In a small posed robot toy, this piece links the left shoulder to the upper arm and houses two crossing pins. The datum is where their axes cross: x outward, y back, z up.

The swing pin lies along x. It is 3.96 mm thick, reaches from the shoulder to x = 2.3, and has a 2.5 mm cross hole at x = 0. The lift pin comes in from the back along y: 3.96 mm thick down to y = 1.98, then a 2.52 mm tail that is pressed through the cross hole and ends at y = −1.82. The shoulder's face is at x = −5.8. The upper arm, 6.2 mm wide with its top at z = 4.4, turns about y behind y = 3.5; a step on it passes 7.1 mm from that axis, from y = 1 backward. A push at the hand brings 520 N mm. The front must show no pins. Yearly need: 200.

The two pins carry the 520 N mm from metal to metal, so the knuckle only has to hold them square and look like a block. Sintered PA12 with drilled holes does that, but the swing pin's hole must be finished with a flat-ended 4 mm cutter: the point of a common drill is 1.2 mm long and would break through the 0.8 mm of nylon at its end.

The body runs from x = −5.5 to 3.1 and is 6.4 mm deep, which leaves 0.3 mm to the shoulder and to the arm. At the back it rises to z = 4.4, level with the arm's top. With its edges rounded by 0.3 mm, its farthest corner passes 6.9 mm from the lift axis, inside the arm's step at 7.1 mm.

The swing pin's hole is 4 mm wide and 7.8 mm deep, and stops 0.8 mm short of the outer face. The lift pin's hole is 3.9 mm wide, so it grips the 3.96 mm collar, and it stops at the swing axis. In front, 1.2 mm of nylon covers the crossing. A 0.7 mm bevel softens the outer rim.

CAD program (CadQuery, mm):

```python
"""Left knuckle."""

import cadquery as cq

GAP = 0.3  # between the faces of two links
EDGE_R = 0.3  # softened edges
SMALL_D = 4
LEAD_IN = 0.3
SHANK_L = 7.8
COLLAR_GRIP = 0.1  # the knuckle's hole for the lift pin is so much under the bore
BLOCK = 12
LIFT_X = 11.8  # from the middle of the shoulder block
KNUCKLE, ARM_W, KNUCKLE_BEVEL = 6.4, 6.2, 0.7
KNUCKLE_STEP = [(3.2, 4.4), (1.2, 4.4), (0.4, 3.2)]
KNUCKLE_X0 = BLOCK / 2 + GAP - LIFT_X


def chamfered_bore(body, face, d, depth, mouth):
    """A flat-bottomed hole into the given face, chamfered at its mouth."""
    return (
        body.faces(face)
        .workplane(origin=(0, 0, 0))
        .cskHole(d, d + 2 * mouth, 90, depth)
    )


half = KNUCKLE / 2
knuckle = (
    cq.Workplane("YZ", origin=(KNUCKLE_X0, 0, 0))
    .polyline([(-half, half), (-half, -half), (half, -half), *KNUCKLE_STEP])
    .close()
    .extrude(ARM_W / 2 - KNUCKLE_X0)
)
knuckle = knuckle.faces(">X").edges("not >Y").chamfer(KNUCKLE_BEVEL)

# The edges that a finger can feel: all but the two in the hollow of the step
step_y, step_z = KNUCKLE_STEP[-1]
hollow = cq.selectors.BoxSelector(
    (KNUCKLE_X0, step_y - 0.1, step_z - 0.5),
    (ARM_W / 2, step_y + 0.3, step_z + 0.1),
)
knuckle = knuckle.edges(-hollow).fillet(EDGE_R)

# holes for the swing pin's shank and the lift pin's collar
knuckle = chamfered_bore(knuckle, "<X", SMALL_D, SHANK_L, LEAD_IN)
knuckle = chamfered_bore(knuckle, ">Y", SMALL_D - COLLAR_GRIP, half, LEAD_IN)

result = knuckle
```
